A spinning laser scanner stands on the deck of a household robot and needs a guard that furniture can strike. Heights are from the floor, radii from the scanner's axis.

- The scanner's head is 57 mm across and ends at 96.7 mm; it looks out all round at 90 mm.
- The deck's face is at 77.7 mm. It is 2.7 mm thick, with four holes at radius 33.2 mm, 90 degrees apart, for 2.2 × 9.5 screws from below.
- A collar on the deck, 72 mm inside, ends at 85 mm.
- Nothing may stand above 103 mm or outside radius 40 mm.
- The robot can drive the guard against a sofa's edge with 36 N.
- Hide as little of the view as possible.
- 20,000 a year.

The guard is a roof on four slim legs, because anything wider would blind the scanner. Polycarbonate takes the knocks, and one injection moulding makes roof and legs together.

The roof is 76 mm across and 2 mm thick, with its underside at 98 mm, 1.3 mm above the head. Its rim ends at 94 mm, so 9 mm stays open above the collar. Each leg is about 5 mm thick at the scan plane and hides some 9 degrees.

If the 36 N is shared by four legs that hinge at their feet, each root sees 9 × 20.3 / 13.8 = 13 MPa, which is low for polycarbonate. Crossed webs under the roof stiffen those roots. The screws enter 6.8 mm into pilot holes 8 mm deep.

CAD program (build123d, mm):

```python
"""Turret cap. Guards the lidar's head, which looks out between its legs."""

from math import cos, radians, sin
from build123d import *

DRAFT = 0.6
SMALL_PILOT = 1.75
SMALL_BOSS = 5
HEIGHT = 100
DECK_TOP = 77.7
TURRET_D = 76
CAP_RIM = 94
LEG_R = 33.2


def polar(radius, angle, centre=(0, 0)):
    return centre[0] + radius * cos(radians(angle)), centre[1] + radius * sin(radians(angle))


def rounded(shape, corners):
    """The sketch with the corners nearest to each (x, y, radius) rounded."""
    with BuildSketch() as sketch:
        add(shape)
        for x, y, radius in corners:
            fillet(sketch.vertices().sort_by_distance((x, y, 0))[0], radius)
    return sketch.sketch


def outline(*corners):
    """A polygon through (x, y) or (x, y, radius)."""
    with BuildSketch() as sketch:
        Polygon(*[c[:2] for c in corners], align=None)
    return rounded(sketch.sketch, [c for c in corners if len(c) > 2])


def rect(x0, x1, y0, y1, radius=0):
    with BuildSketch() as sketch, Locations(((x0 + x1) / 2, (y0 + y1) / 2)):
        if radius:
            RectangleRounded(abs(x1 - x0), abs(y1 - y0), radius)
        else:
            Rectangle(abs(x1 - x0), abs(y1 - y0))
    return sketch.sketch


def discs(points, diameter):
    with BuildSketch() as sketch, Locations(*points):
        Circle(diameter / 2)
    return sketch.sketch


def placed(shape, centre, angle=0):
    return Pos(*centre) * Rot(0, 0, angle) * shape


def prism(shape, start, end, draft=DRAFT, on=Plane.XY):
    """The sketch extruded from one height over a plane to another; it narrows toward the end by the draft."""
    solids = []
    for face in shape.faces():
        solid = Solid.extrude(Pos(0, 0, start) * face, (0, 0, end - start))
        if draft:
            flanks = [f for f in solid.faces() if abs(f.normal_at().Z) < 0.5]
            solid = solid.draft(flanks, Plane((0, 0, start), z_dir=(0, 0, end - start)), draft)
        solids.append(on.location * solid)
    return Part(solids)


def pad(shape, start, end, draft=DRAFT, on=Plane.XY):
    add(prism(shape, start, end, draft, on))


def pocket(shape, start, end, draft=DRAFT, on=Plane.XY):
    add(prism(shape, start, end, draft, on), mode=Mode.SUBTRACT)


def revolved(*corners, centre=(0, 0)):
    """A profile of (radius, z) or (radius, z, fillet) turned about an upright axis."""
    return Pos(*centre) * Solid.revolve(Plane.XZ * outline(*corners).face(), 360, Axis.Z)


r, legs = TURRET_D / 2, [polar(LEG_R, a) for a in range(0, 360, 90)]
with BuildPart() as cap:
    add(revolved((0, HEIGHT), (r - 0.15, HEIGHT, 3), (r, CAP_RIM), (r - 1.7, CAP_RIM), (r - 1.8, HEIGHT - 2, 0.3), (0, HEIGHT - 2)))
    pad(discs(legs, SMALL_BOSS + 0.2), HEIGHT - 2, DECK_TOP)
    pad(Sketch() + [placed(rect(LEG_R, r - 1, -0.8, 0.8) + rect(LEG_R - 0.8, LEG_R + 0.8, -5.5, 5.5), (0, 0), a) for a in range(0, 360, 90)], HEIGHT - 2, CAP_RIM)  # webs that stiffen the legs' roots
    pocket(discs(legs, SMALL_PILOT), DECK_TOP, DECK_TOP + 8)

result = cap.part
```
